Motors leave us without cables and may wait for months in a store. Something must keep dust and drips out of the power receptacle until the plug goes on; 5,000 a year.

Measure from the receptacle's mouth. Its threaded barrel is 31.75 across and stands 18.5 above a square flange. Four screw heads, 2.8 high, sit on that flange, and their inner edges are 17.8 from the barrel's axis. Nothing stands above the mouth, and there is 30 mm free all round at that level.

The fitter pulls it off by hand, often in gloves and with no tool, and may push it back on later. It must not fall off in transport or harm the thread.

A soft push-on cap needs no thread of its own, so I mould it in TPE, which stretches over the barrel and strips off the mould's core just as easily.

The bore is 30.85, 0.9 under the barrel. That stretches the rubber by 3 %, enough to grip and still come off by hand. The mouth of the skirt flares, to start it on the thread.

The skirt is 15 long. Seated, it ends 3.5 above the flange and so passes over the screw heads, 2.8 high, which it would otherwise hit: at 36.5 across, it reaches just past their inner edges. Its wall is about 2.8 mm.

The top is 2 mm thick and widens to a 40.5 rim for the fingers. On one side a tab 9.5 wide stands out 7 mm beyond the rim, which a gloved hand can catch and peel up.

CAD program (build123d, mm):

```python
"""Dust cap. z = 0 is the inside of its top, on the receptacle's mouth."""

from build123d import *

POWER_BARREL = (31.75, 18.5)
CAP_D, CAP_H, CAP_RIM, CAP_TOP, CAP_GRIP = 36.5, 17, 40.5, 2, 0.9
CAP_TAB_D = 9.5
CAP_TAB_AT = 22.5


def half_section(points):
    """A section to revolve about Z, through (radius, z) or (radius, z, corner radius)."""
    with BuildSketch() as section:
        Polygon(*[p[:2] for p in points], align=None)
        for r, z, radius in [p for p in points if len(p) == 3]:
            fillet(section.vertices().sort_by_distance((r, z, 0))[0], radius)
    return Plane.XZ * section.sketch


def drafted(outline, height, angle, end_radius=0):
    """An outline on z = 0 drawn up or down, narrowing by the draft angle."""
    with BuildPart() as prism:
        extrude(outline, abs(height), dir=(0, 0, height))
        draft([f for f in prism.faces() if abs(f.normal_at().Z) < 0.5], Plane((0, 0, 0), z_dir=(0, 0, height)), angle)
        if end_radius:
            fillet(prism.edges().group_by(Axis.Z)[-1 if height > 0 else 0], end_radius)
    return prism.part


bore, skirt = (POWER_BARREL[0] - CAP_GRIP) / 2, CAP_H - CAP_TOP
with BuildSketch() as top:
    Circle(CAP_RIM / 2)
    with Locations((CAP_TAB_AT / 2, 0)):
        SlotCenterToCenter(CAP_TAB_AT, CAP_TAB_D)
    fillet([v for v in top.vertices() if 0 < v.X < CAP_RIM / 2 - 0.1], 2)
with BuildPart() as cap:
    add(drafted(top.sketch, CAP_TOP, 3, 0.8))
    revolve(half_section([(bore, 0), (CAP_D / 2 + 0.1, 0), (CAP_D / 2 - 0.1, -skirt, 0.5), (bore + 0.7, -skirt), (bore + 0.13, 1 - skirt)]), Axis.Z)

result = cap.part
```
